A servo tilts an aircraft's rotor through a pair of gears, and this is the driven one, 6,000 a year, turning 45 degrees each way in dry, dusty air without grease. Its mate is glass-filled nylon with 18 teeth of module 0.7, 12.6 mm away between axes, and lies 12.5 to 16.5 mm from the aircraft's centre plane. The gear sits on a 3.99 mm shaft with a flat 1.2 mm from the axis, between an E-clip at 7.8 mm and a bearing at 16.8 whose inner ring is 5.6 mm across; an M2 socket screw at 10.3 mm, its head seated 3.8 mm from the axis, draws it onto that flat, and the servo stalls at 0.19 N m.

Acetal runs dry against unfilled nylon with little wear, and it moulds to size, so the gear is moulded complete but for one drilled hole. The mate as it stands is the wrong partner: its glass fibres scour the acetal, and faster still in dust without grease. Before the pair is made, the mate must change to unfilled nylon 66, in a cavity cut for that material's greater shrinkage. Its teeth see the same 35 MPa as these, and it yields at about 55 MPa when moist.

Centre distance and mate fix 18 teeth of module 0.7. At stall the tooth force is 0.19 / 0.0063 = 30 N. On a face 4 mm wide that bends a tooth with 30 / (4 x 0.7 x 0.31) = 35 MPa, which acetal bears. But the factor 0.31 counts on rounded roots: in sharp corners the stress would rise well above that, and acetal teeth start to crack there. So the roots have a radius of 0.2 mm. The mate's roots still have sharp corners, and its designer is asked for the same radius before the mould is cut; the tips of both gears stay clear of it.

The bore is D-shaped to match the shaft's flat. A hub 10 mm across runs from the teeth to the clip at 7.8 mm, and gives the key screw material to clamp. A flat on it, 3.8 mm from the axis, seats the screw's head. The 2.2 mm screw hole crosses the mould's opening direction, so it is drilled in a jig instead of adding a slide.

On the other side a collar of 5.5 mm, 0.3 long, touches only the bearing's inner ring, so the teeth don't rub on the outer one.

CAD program (CadQuery, mm):

```python
"""Shaft gear."""

import math
import cadquery as cq

DRAFT = 0.7
CLEAR = 2.2
KEY_SEAT = 3.8  # from the shaft's axis to the head of a key screw
SHAFT_D = 3.99
FLAT = 1.2
MODULE, TEETH, BACKLASH, GEAR_FROM, GEAR_TO, GEAR_HUB = 0.7, 18, 0.14, 12.5, 16.5, 10
ROOT_R = 0.2  # acetal teeth crack from sharp roots
CENTRES = MODULE * TEETH
GEAR_END, GEAR_SCREW_X = 7.8, 10.3
INNER_BEARING = GEAR_TO + 0.3


def widening(length, draft):
    return length * math.tan(math.radians(draft))


def post(z0, z1, d, draft=DRAFT):
    """A round body of diameter d at z0, which widens toward z1."""
    return cq.Workplane(obj=cq.Solid.makeCone(d / 2, d / 2 + widening(z1 - z0, draft), z1 - z0, cq.Vector(0, 0, z0)))


def gear_outline():
    """Involute teeth of 20 degrees; one points to +x."""
    pitch, angle = CENTRES / 2, math.radians(20)
    base, root, tip = pitch * math.cos(angle), pitch - 1.25 * MODULE, pitch + MODULE
    roll = lambda r: math.tan(a := math.acos(min(base / r, 1))) - a
    half = lambda r: (math.pi * MODULE - BACKLASH) / (4 * pitch) + roll(pitch) - roll(r)
    polar = lambda r, a: (r * math.cos(a), r * math.sin(a))
    flank = (base, (base + pitch) / 2, pitch, (pitch + tip) / 2, tip)
    step = 2 * math.pi / TEETH
    # the root fillets run from the radius neck on the flank to the angle turn on the root circle
    neck = math.sqrt((root + ROOT_R) ** 2 - ROOT_R**2)
    turn = math.asin(ROOT_R / (root + ROOT_R))

    outline = cq.Workplane("XY", origin=(0, 0, GEAR_FROM)).moveTo(*polar(neck, -half(root)))
    for k in range(TEETH):
        mid = k * step
        outline = (
            outline.lineTo(*polar(base, mid - half(base)))
            .spline([polar(r, mid - half(r)) for r in flank[1:]], includeCurrent=True)
            .threePointArc(polar(tip, mid), polar(tip, mid + half(tip)))
            .spline([polar(r, mid + half(r)) for r in flank[-2::-1]], includeCurrent=True)
            .lineTo(*polar(neck, mid + half(root)))
            .tangentArcPoint(polar(root, mid + half(root) + turn), relative=False)
            .threePointArc(polar(root, mid + step / 2), polar(root, mid + step - half(root) - turn))
            .tangentArcPoint(polar(neck, mid + step - half(root)), relative=False)
        )
    return outline.close()


gear = gear_outline().extrude(GEAR_TO - GEAR_FROM)
gear = gear.union(post(GEAR_END, GEAR_FROM, GEAR_HUB))
gear = gear.union(cq.Workplane("XY", origin=(0, 0, GEAR_TO)).circle(5.5 / 2).extrude(INNER_BEARING - GEAR_TO))

# seat for the head of the key screw
seat = KEY_SEAT + 0.025
gear = gear.cut(
    cq.Workplane("XZ")
    .polyline([(seat, GEAR_FROM), (6, GEAR_FROM), (6, GEAR_END), (seat - widening(GEAR_FROM - GEAR_END, 0.6), GEAR_END)])
    .close()
    .extrude(6, both=True)
)

# D-shaped bore
flat = (
    cq.Workplane("XZ")
    .polyline([(FLAT, GEAR_END), (3, GEAR_END), (3, INNER_BEARING), (FLAT + widening(INNER_BEARING - GEAR_END, 0.55), INNER_BEARING)])
    .close()
    .extrude(3, both=True)
)
gear = gear.cut(post(GEAR_END, INNER_BEARING, SHAFT_D + 0.03, 0.55).cut(flat))

# the chamfer at the mouth of the bore
gear = gear.cut(post(INNER_BEARING - 0.25, INNER_BEARING, SHAFT_D + 0.2, 45))

# hole for the key screw
gear = gear.cut(cq.Workplane("YZ", origin=(1, 0, GEAR_SCREW_X)).circle(CLEAR / 2).extrude(5))

result = gear
```
